- Front partition of a dry electrical bay under an etchant sump. It helps carry the sump and frames the opening through which the bay is fitted out.
- x from the cabinet's left face, z from the bench.
- PVC neighbours: left wall's inner face x 10, cut away from z 59 to 191 for a removable service panel with its inner face also at x 10; bay's side wall, outer face x 329; base floor's top z 50, with a groove 2 mm deep; sump floor's underside z 218.
- The sump floor presses on the upper edge with 0.32 N/mm.
- An equipment chassis passes through from the front: x 141–287, 114 mm high with its devices, lifted to clear the sill.
- A removable panel, x 108–302, z 63–207, then covers the opening. Its M4 screws lie at x 114 and 296, z 96 and 186.
- Two cable clips take M3 screws at x 101, z 91 and 101.
- Normally dry, but leaks must stay out. 60 a year.

This partition is both a support and a door frame. It is PVC, so that it can be welded and cemented to the tank round it. From z 59 to 191 its left edge meets only the removable service panel, and a plain edge would butt against it for 132 mm without a seal, where leaks could seep into the bay. So the edge is cut back 2 mm over that height, for a 3 mm strip of closed-cell foam that the panel squeezes. The recess runs on 3 mm at each end for the cutter's radius; the strip, 138 mm long, is tucked in there behind the left wall, so that no hole is left. Routing cuts outline, opening and holes from 8 mm sheet, and the screw holes are then tapped. At that thickness an M4 thread holds over 11 turns, without nuts inside the bay.

The opening is 170 × 125 mm. The chassis passes with 3 mm to spare on its tighter side and 11 mm in height, and the panel, but for two notches for cables, still reaches at least 9 mm past the opening on every side.

Above the opening only 20 mm of plate remains to carry the sump floor. As a beam over 170 mm it sees 0.32 × 170² / 8 = 1,160 N mm, and 1,160 / (8 × 20² / 6) gives 2.2 MPa, which PVC bears easily.

The lower edge stands 2 mm deep in the base floor's groove, which locates it for welding.

The part in OpenSCAD (millimetres):

```openscad
// Bulkhead, drawn lying flat: x runs from the cabinet's left face, y is the height above the bench (the brief's z),
// and z runs through the plate from its back to its front.

$fn = 96;

WALL = 10;
PANE = 8;
CORNER = 3;
HOUSED = 2;
BASE_Z = 50;
SUMP_Z = 228;
SUMP_X = 329;
BAY_Z = [BASE_Z - HOUSED, SUMP_Z - WALL];
BULKHEAD_OPENING = [120, 290, 73, 198];
// the foam strip that seals the left edge to the service panel: squeezed thickness, and the heights between which the wall is cut away
FOAM_SET = 2;
FOAM_Z = [59, 191];
INNER_SCREWS = [for (x = [114, 296], z = [96, 186]) [x, z]];
// the door's two sleeved looms: diameter, height
MAINS_LOOM = [6.2, 111];
SIGNAL_LOOM = [7.3, 81];
WALL_CLIP_X = 101;
P_CLIP_REACH = 10;
CLIP_SCREW_Z = [MAINS_LOOM[1] - P_CLIP_REACH, SIGNAL_LOOM[1] + P_CLIP_REACH];
eps = 0.01;

// A rectangle between four edges, [u0, u1, v0, v1].
module span(edges, r = 0) {
    offset(r = r)
        translate([edges[0] + r, edges[2] + r])
            square([edges[1] - edges[0] - 2 * r, edges[3] - edges[2] - 2 * r]);
}

// Round holes through the pane.
module holes(d, places) {
    for (p = places)
        translate([p[0], p[1], -eps])
            cylinder(d = d, h = PANE + 2 * eps);
}

module wall() {
    difference() {
        linear_extrude(PANE)
            span([WALL, SUMP_X, BAY_Z[0], BAY_Z[1]]);
        translate([0, 0, -eps])
            linear_extrude(PANE + 2 * eps) {
                span(BULKHEAD_OPENING, CORNER);
                // recess for the foam strip; its rounded ends run on behind the left wall
                span([0, WALL + FOAM_SET, FOAM_Z[0] - CORNER, FOAM_Z[1] + CORNER], CORNER);
            }
        holes(4, INNER_SCREWS);
        holes(3, [for (z = CLIP_SCREW_Z) [WALL_CLIP_X, z]]);
    }
}

wall();
```
